In a hand-lever punch press, this part carries the force from a rocking gear sector down to the ram: 60 kN of push and up to 12 kN of pull. It holds two bronze bushes, 29 mm outside and 30 mm long, on parallel axes 74 mm apart; 25 mm pins turn in them, through 50° at the sector and 14° at the ram. Each end works in a slot 30.4 mm wide, whose floor lies 21 mm beyond the pin's centre. Both bushes need grease through 4 mm holes that face each other, but a grease gun reaches only one flat side, midway between the pins, where a standard M6 nipple can sit. We need 200 a year.

The part is a short strut with two eyes, milled from 42CrMo4 that is bought quenched and tempered. It is 30 mm thick, which leaves 0.4 mm of side play in the slots. Both eyes are bored 29 mm from one side, so that their axes stay parallel.

The eyes are 38 mm across. That leaves 2 mm to the slot's floor and 4.5 mm of wall, where the pull gives 12,000 / (2 × 4.5 × 30) = 44 MPa. The shank is 26 mm wide and runs into the eyes with 11 mm radii. At the nipple about 686 mm² remain, so the push gives 60,000 / 686 = 87 MPa.

One 6 mm drilling, made from one end, joins both bores. The nipple's hole meets it halfway, so one nipple feeds both bushes. The drilling's open end needs no plug, because the solid back of that eye's bush closes it.

The model, in OpenSCAD:

```openscad
// Link.

$fn = 96;

OIL_HOLE = 3;
NIPPLE_HOLE = [6, 9];  // diameter, depth
LINK_L = 74;
LINK_W = 30;
LINK_SHANK = 26;
LINK_BLEND = 11;
EYE_R = 19;
EYE_BORE = 29;
LINK_GREASE_HOLE = 6;
LINK_EYES = [0, LINK_L];
eps = 0.01;

module link_outline() {
    // blend the shank into the eyes
    offset(r = -LINK_BLEND)
        offset(delta = LINK_BLEND)
            union() {
                translate([0, -LINK_SHANK / 2])
                    square([LINK_L, LINK_SHANK]);
                for (x = LINK_EYES)
                    translate([x, 0])
                        circle(r = EYE_R);
            }
}

module link() {
    difference() {
        linear_extrude(height = LINK_W, center = true)
            link_outline();

        // eye bores
        for (x = LINK_EYES)
            translate([x, 0, 0])
                cylinder(d = EYE_BORE, h = LINK_W + 2 * eps, center = true);

        // grease hole along the shank, out through the far eye
        rotate([0, 90, 0])
            cylinder(d = LINK_GREASE_HOLE, h = LINK_L + EYE_R + eps);

        // nipple hole and its feed to the grease hole
        translate([LINK_L / 2, 0, -LINK_W / 2 - eps]) {
            cylinder(d = NIPPLE_HOLE[0], h = NIPPLE_HOLE[1] + eps);
            cylinder(d = OIL_HOLE + 1, h = LINK_W / 2 + eps);
        }
    }
}

link();
```
